A folded steel hood over a press roller rises and falls above a fixed arm, and this part closes the hood's end, where people can reach it. Measured down from the hood's top, the arm's top is at 65 with the hood lowered and at 125 with it raised; wear may set the hood 10 lower. The arm's outer face is 9 inside the hood's end. The hood is 6 mm sheet, 198 wide inside, with 8 mm inner bends and flanges 30 deep here. No gap may open toward a hand. 240 are needed per year.

With the hood up, its top is 125 above the arm's top, and a hand could enter and be caught on the way down. So I hang a skirt outside the arm, long enough to overlap it at every height. It reaches 130 below the hood's top: 5 mm of overlap when raised, 65 when lowered.

Only 9 mm is free between the arm's face and the hood's end. A 6 mm plate, level with the end, leaves 3 mm to slide past, too little for a finger.

It is S235, laser cut and welded to the hood's top and short flanges. At 197.6 wide it drops between them with 0.2 mm a side. The upper corners match the 8 mm bends, and the lower ones have a 10 mm radius.

The part in CadQuery (millimetres):

```python
"""Hood end. Hangs outside the arm, and still laps it with the roller raised: no gap opens toward the operator."""

import cadquery as cq

WELD_GAP = 0.2
CAP_T = 6
HOOD_W = 210
HOOD_T = 6
HOOD_BEND = 8
HOOD_SKIRT = 130

piece = (
    cq.Workplane("XY", origin=(0, 0, -HOOD_SKIRT))
    .box(HOOD_W - 2 * (HOOD_T + WELD_GAP), CAP_T, HOOD_SKIRT - HOOD_T, centered=(True, True, False))
    .faces("<Z").edges("|Y").fillet(10)
    .faces(">Z").edges("|Y").fillet(HOOD_BEND)
)

result = piece
```
